Bare plastic wheels rattle on paving and slip on wet sills, so each wheel of this tool chest gets a soft tread, 200,000 a year. The PP wheel it goes on is 172 mm in diameter at its inner face, 170.8 mm at 50.5 mm outward from there, and then slopes to 166.8 mm at 52.5 mm, where its outer face begins; a trim ring 148 mm in diameter sits on that face. The axle is 90 mm above the ground and each wheel carries 150 N, in vans and outdoors from -10 to +40 °C.

I mould the tyre straight onto the wheel, in a TPE that bonds to PP. A stretched-on ring could creep off sideways on a kerb. This one also wraps over the rim's outer edge and down its face to the trim ring, so its shape as well as the bond keeps it from sliding inward, toward the chest. Outward the rim narrows and the bond alone holds it, but a sideways push of 150 N, as much as the wheel carries, comes in at the ground: if only 10 x 30 mm of the bond there takes it, that is 0.5 N/mm², and a TPE made to bond to PP holds 2 N/mm² or more.

The axle's height sets the diameter at 180 mm, so the tread is about 4.3 mm thick at the middle. It is 56 mm wide and highest at the middle, with a bevelled outer shoulder.

The mould parts at that highest line. So the grooves, up to 1.5 mm deep and widening from 1.6 mm at the line to 2.2 mm at the inner side and 2 mm on the outer bevel, run from the line to each side, along the mould's pull, and need no slides. There are 14 on each side, staggered, so that the wheel never rolls over two at once.

The part in FreeCAD (millimetres):

```python
"""Tyre."""

import math

import FreeCAD as App
import Part
from FreeCAD import Vector

DRAFT = 0.6
WHEEL_R = 90
WHEEL_W = 56
TREAD = 4
TREAD_BLOCKS = 14
SHOULDER = 4.5
TRIM_R = 74
FACE_Z = 52.5
RIM_R = WHEEL_R - TREAD
WHEEL_SKIN = [(RIM_R, 0), (RIM_R - 0.6, FACE_Z - 2), (RIM_R - 2.6, FACE_Z)]  # where the tyre bonds
ORIGIN, AXIS = Vector(0, 0, 0), Vector(0, 0, 1)


def section(points, y=0):
    corners = [Vector(x, y, z) for x, z in points]
    return Part.Face(Part.makePolygon(corners + corners[:1]))


def turned(points, angle=0):
    return section(points).revolve(ORIGIN, AXIS, 360).rotated(ORIGIN, AXIS, angle)


crown, pitch = WHEEL_W / 2, 360 / TREAD_BLOCKS
u0, u1, v0, v1 = WHEEL_R - 1.8, WHEEL_R + 5, -1.1, 1.1
inset = crown * math.tan(math.radians(DRAFT))

# the grooves run from each shoulder to the crown, staggered
shoulder_cut = section([
    (WHEEL_R - SHOULDER - 1.5, WHEEL_W),
    (WHEEL_R - 1.5, WHEEL_W - SHOULDER),
    (WHEEL_R, WHEEL_W - SHOULDER),
    (WHEEL_R, WHEEL_W),
], -1).extrude(Vector(0, 2, 0))
groove = Part.makeWedge(
    u0, 0, v0, v0 + inset, u0 + inset,
    u1, crown, v1, v1 - inset, u1 - inset,
)
outer = (
    groove.rotated(ORIGIN, Vector(1, 0, 0), -90)
    .translated(Vector(0, 0, WHEEL_W))
    .fuse(shoulder_cut)
)
inner = groove.rotated(ORIGIN, Vector(1, 0, 0), 90)

# the seam of each half lies in one of its grooves
lower = turned([
    (0, 0),
    (WHEEL_R - 1.5, 0),
    (WHEEL_R - 0.5, 1.5),
    (WHEEL_R, crown),
    (0, crown),
], 0.25 * pitch)
upper = turned([
    (0, crown),
    (WHEEL_R, crown),
    (WHEEL_R - 0.5, WHEEL_W - SHOULDER),
    (WHEEL_R - SHOULDER, WHEEL_W),
    (0, WHEEL_W),
], -0.25 * pitch)
core = turned([
    (0, 0),
    *WHEEL_SKIN,
    (TRIM_R + 0.2, FACE_Z),
    (TRIM_R + 0.6, WHEEL_W),
    (0, WHEEL_W),
])

tyre = lower.fuse(upper).cut(core)
for k in range(TREAD_BLOCKS):
    for shift, cut in ((-0.25, outer), (0.25, inner)):
        tyre = tyre.cut(cut.rotated(ORIGIN, AXIS, (k + shift) * pitch))

result = tyre.removeSplitter()
Part.show(result)
```
